- Turns the rotor of a 400 W servo motor and drives the machine.
- Datum: the motor's mounting face, z = 0, rearward positive.
- Output end: 14 h6 from z = -30, with a 5 x 5 parallel key up to 19 long, 3 deep in the shaft.
- Lip seal for a 15 mm shaft, z = -1.8 to 2.2.
- Front bearing 15 x 35 x 11 from z = 4, held both ways; circlip DIN 471 15 x 1 in front of it.
- Two rotor cores, bore 16, pressed on from z = 17.5 to 39.5.
- Rear bearing, bore 12, z = 42.5 to 50.5; behind it an 11 mm passage.
- Encoder hub: 1 in 10 taper, 6.6 across at z = 58.3, 6 long, drawn on by an M3 screw.
- Loads: 245 N radial at z = -25, 68 N thrust, 3.82 N m, 6000 rpm.
- 20,000 a year.

Everything on this shaft must run true to the encoder, so it is turned from C45 and every seat, the seal track and the taper are ground. That takes a centre at each end. A plain mouth on the M3 hole would give the grinder's centre only the thread's edge to run on, so it has a 60° countersink, 4 mm across, which leaves 5.1 of the thread's 6 mm.

A 19 mm collar from z = 15 to 17.5 is the largest step. The front bearing goes on from the front against it; the cores and rear bearing go on from behind, over ever smaller diameters: 16.03, 14.5, 12.01, 10. The cores' seat is 0.03 mm over their bore, the bearing seats up to 0.01. Undercuts 0.25 mm deep let the wheel reach each ground shoulder.

Bending at the 14.3 mm circlip groove is 245 × 29 / 287 = 25 MPa nominal, low for C45. A slope from 14 to 15 mm leads the seal's lip on. At 6000 rpm the lip runs at π × 0.015 × 100 = 4.7 m/s, and would wear a groove in soft C45; above 4 m/s a track needs about 55 HRC. So the track, z = -1.8 to 2.2, is induction-hardened to 55 HRC before it is ground. The hardness may run on into the circlip groove, 0.7 mm behind, which bears only those 25 MPa.

The tail clears its passage by 0.5 mm a side. The taper ends at z = 63.7, which is 0.6 mm inside the hub, so the screw pulls the hub tight and does not bottom on the shaft.

The model, in OpenSCAD:

```openscad
// Shaft.

$fn = 96;
eps = 0.01;

LEAD_IN = 0.5;
EDGE = 0.3;
M3 = 3;
M3_PITCH = 0.5;
FRONT_BEARING = [15, 21.4, 35, 11];  // 6202: bore, inner ring, outside, width
REAR_BEARING = [12, 17.1, 28, 8];    // 6001
FRONT_BEARING_AT = 4;
REAR_BEARING_AT = 42.5;
BEARING_PRESS = 0.01;
CIRCLIP_GROOVE_D = 14.3;
CIRCLIP_GROOVE_W = 1.1;
SHAFT_D = 14;
SHAFT_OUT = 30;
KEYWAY_W = 5;
KEYWAY_DEPTH = 3;
KEYWAY_LENGTH = 19;
CENTRE_D = 3.2;
CENTRE_PILOT_D = 1.6;
CENTRE_DEPTH = 3;
REAR_CENTRE_D = 4;  // countersink in the mouth of the M3 hole, for grinding between centres
SEAL_LEAD_AT = -3;
SEAL_LEAD = 1.2;  // the lip's track behind it, to z = 2.2, is induction-hardened to 55 HRC, then ground
COLLAR_D = 19;
CORE_SEAT_D = 16;
REAR_SHOULDER_D = 14.5;
TAIL_D = 10;
CORE_PRESS = 0.03;
UNDERCUT_W = 1.1;
UNDERCUT_DEPTH = 0.25;
TAPER_AT = 57;
SHAFT_END_AT = 63.7;
HUB_THREAD = 6;
HUB_AT = 58.3;
HUB_SEAT_D = 6.6;
TAPER = 1 / 10;  // the taper centres the encoder's hub without play
COLLAR_AT = FRONT_BEARING_AT + FRONT_BEARING[3];
STACK_AT = 17.5;
ROWS = 2;
CORE_LENGTH = 11;
ROTOR_LENGTH = ROWS * CORE_LENGTH;
WAVE_AT = REAR_BEARING_AT + REAR_BEARING[3];

function slope(angle, length) = length * tan(angle);

// Radius of the shaft's end and the bore of the encoder's hub.
function taper_r(station) = (HUB_SEAT_D - TAPER * (station - HUB_AT)) / 2;

tip = -SHAFT_OUT;
seat_d = FRONT_BEARING[0] + BEARING_PRESS;
core_seat_d = CORE_SEAT_D + CORE_PRESS;
rear_seat_d = REAR_BEARING[0] + BEARING_PRESS;

// The shaft's diameters from the collar back: [diameter, from, to].
rear_steps = [
    [COLLAR_D, COLLAR_AT, STACK_AT],
    [core_seat_d, STACK_AT, STACK_AT + ROTOR_LENGTH],
    [REAR_SHOULDER_D, STACK_AT + ROTOR_LENGTH, REAR_BEARING_AT],
    [rear_seat_d, REAR_BEARING_AT, WAVE_AT + LEAD_IN],
    [TAIL_D, WAVE_AT + LEAD_IN, TAPER_AT]
];

// The circlip's groove, and an undercut at each ground shoulder: [diameter, from, width].
shaft_grooves = [
    [CIRCLIP_GROOVE_D, FRONT_BEARING_AT - CIRCLIP_GROOVE_W, CIRCLIP_GROOVE_W],
    [seat_d - 2 * UNDERCUT_DEPTH, COLLAR_AT - UNDERCUT_W, UNDERCUT_W],
    [core_seat_d - 2 * UNDERCUT_DEPTH, STACK_AT, UNDERCUT_W],
    [rear_seat_d - 2 * UNDERCUT_DEPTH, REAR_BEARING_AT, UNDERCUT_W],
    [2 * (taper_r(TAPER_AT) - UNDERCUT_DEPTH), TAPER_AT, UNDERCUT_W]
];

outline = [
    [0, tip],
    [SHAFT_D / 2 - LEAD_IN, tip],
    [SHAFT_D / 2, tip + LEAD_IN],
    [SHAFT_D / 2, SEAL_LEAD_AT],
    [seat_d / 2, SEAL_LEAD_AT + SEAL_LEAD],
    [seat_d / 2, COLLAR_AT],
    for (s = rear_steps)
        each [[s[0] / 2, s[1]], [s[0] / 2, s[2] - EDGE], [s[0] / 2 - EDGE, s[2]]],
    [taper_r(TAPER_AT), TAPER_AT],
    [taper_r(SHAFT_END_AT - EDGE), SHAFT_END_AT - EDGE],
    [taper_r(SHAFT_END_AT) - EDGE, SHAFT_END_AT],
    [0, SHAFT_END_AT]
];

// A hole down from z = 0: its thread or reamed part, and the drill's run-out and point under it.
module blind_hole(d, depth, drill_d, drill_depth) {
    steps = drill_d != d ? [[d / 2, -depth], [drill_d / 2, -depth]] : [];
    rotate_extrude()
        polygon(concat(
            [[0, eps], [d / 2, eps]],
            steps,
            [[drill_d / 2, -drill_depth], [0, -drill_depth - slope(20, drill_d / 2)]]
        ));
}

module tapped_hole(d, pitch, depth) {
    blind_hole(d, depth, d - pitch, depth + 2 * pitch);
}

// A 60 degree countersink, d wide at z = 0.
module centre(d) {
    depth = d / 2 / tan(30);
    translate([0, 0, -depth])
        cylinder(h = depth + eps, r1 = 0, r2 = slope(30, depth + eps));
}

module turned_shaft() {
    rotate_extrude()
        difference() {
            polygon(outline);
            for (g = shaft_grooves)
                translate([g[0] / 2, g[1]])
                    square([COLLAR_D, g[2]]);
        }
}

module keyway() {
    translate([SHAFT_D / 2 - KEYWAY_DEPTH, 0, tip])
        rotate([90, 0, 90])
            linear_extrude(KEYWAY_DEPTH + eps)
                hull()
                    for (side = [-1, 1])
                        translate([0, side * (KEYWAY_LENGTH - KEYWAY_W / 2)])
                            circle(d = KEYWAY_W);
}

difference() {
    turned_shaft();
    keyway();
    translate([0, 0, tip])
        rotate([180, 0, 0]) {
            blind_hole(CENTRE_PILOT_D, CENTRE_DEPTH, CENTRE_PILOT_D, CENTRE_DEPTH);
            centre(CENTRE_D);
        }
    translate([0, 0, SHAFT_END_AT]) {
        tapped_hole(M3, M3_PITCH, HUB_THREAD);  // holds the encoder's hub
        centre(REAR_CENTRE_D);
    }
}
```
